A spring-loaded rod clamps the cutter in a milling spindle and turns with it at up to 18,000 rpm. We need the nut at its top. Besides holding the springs, it must let two fixed inductive sensors read the rod's height and the spindle's speed.

Datum: the nut's seat on the rod, z up, in mm.

- The rod has a 10 mm shoulder at z 0, and an M8 stud above it, threaded from z 2.5 to its end at z 10.5.
- Disc springs, 23 mm outside, push up against z 0 with up to 2,630 N.
- Both sensors look up from z -2. The height sensor is centred 18 mm from the axis, the speed sensor 25 mm. The latter switches at up to 3 kHz.
- The nut drops 1 mm at each tool change.
- Four fixed springs stand around it, 31 mm from the axis at their nearest.
- A piston comes down to z 9.5.
- It must be tightened from above.
- One a year.

Both sensors look up at the underside, so nut and sensor target become one turned piece with a flange. 42CrMo4 gives a strong thread and is magnetic, which inductive sensors read well.

The flange is 58 mm in diameter and clears the fixed springs by 2 mm. It is 3 mm thick. At 18,000 rpm its rim moves at 55 m/s, which stresses a steel ring by only about 24 MPa.

Two opposite notches, 18 mm wide and 7 mm deep, reach in to a 22 mm radius. They pass the speed sensor's centre at 25 mm and give two pulses a turn: 600 Hz at top speed, well below 3 kHz. Metal remains all round at 18 mm, for the height sensor. The notches also take a pronged key for tightening.

The hub is 16 mm in diameter, and the nut is 9 mm high in all. This engages 6.5 mm of the stud's thread, and stays 0.5 mm below the piston's lowest position.

The part in FreeCAD (millimetres):

```python
"""Drawbar nut."""

import FreeCAD as App
import Part
from FreeCAD import Vector

SIDES = (-1, 1)
TARGET_D = 58
TARGET_T = 3
DRAWBAR_NUT_D = 16
DRAWBAR_NUT_H = 9
NOTCH_W, NOTCH_DEPTH, NOTCH_R = 18, 7, 4  # in the flange's rim, for the speed sensor and the key


def turned(profile):
    """Revolves (radius, z) corners about z."""
    points = [Vector(0, r, z) for r, z in profile]
    section = Part.Face(Part.makePolygon(points + points[:1]))
    return section.revolve(Vector(0, 0, 0), Vector(0, 0, 1), 360)


def pocket(centre, width, height, radius, depth):
    """A round-cornered pocket, sunk down from the centre of its top."""
    box = Part.makeBox(width, height, depth, centre - Vector(width / 2, height / 2, depth))
    corners = [e for e in box.Edges if e.BoundBox.ZLength > depth / 2]
    return box.makeFillet(radius, corners)


DRAWBAR_NUT_OUTSIDE = [(TARGET_D / 2, 0), (TARGET_D / 2, TARGET_T), (DRAWBAR_NUT_D / 2, TARGET_T), (DRAWBAR_NUT_D / 2, DRAWBAR_NUT_H - 1), (DRAWBAR_NUT_D / 2 - 1, DRAWBAR_NUT_H)]

nut = turned([(4, 0), *DRAWBAR_NUT_OUTSIDE, (4, DRAWBAR_NUT_H)])
for s in SIDES:
    nut = nut.cut(pocket(Vector(0, s * TARGET_D / 2, TARGET_T), NOTCH_W, 2 * NOTCH_DEPTH, NOTCH_R, TARGET_T))

result = nut.removeSplitter()
Part.show(result)
```
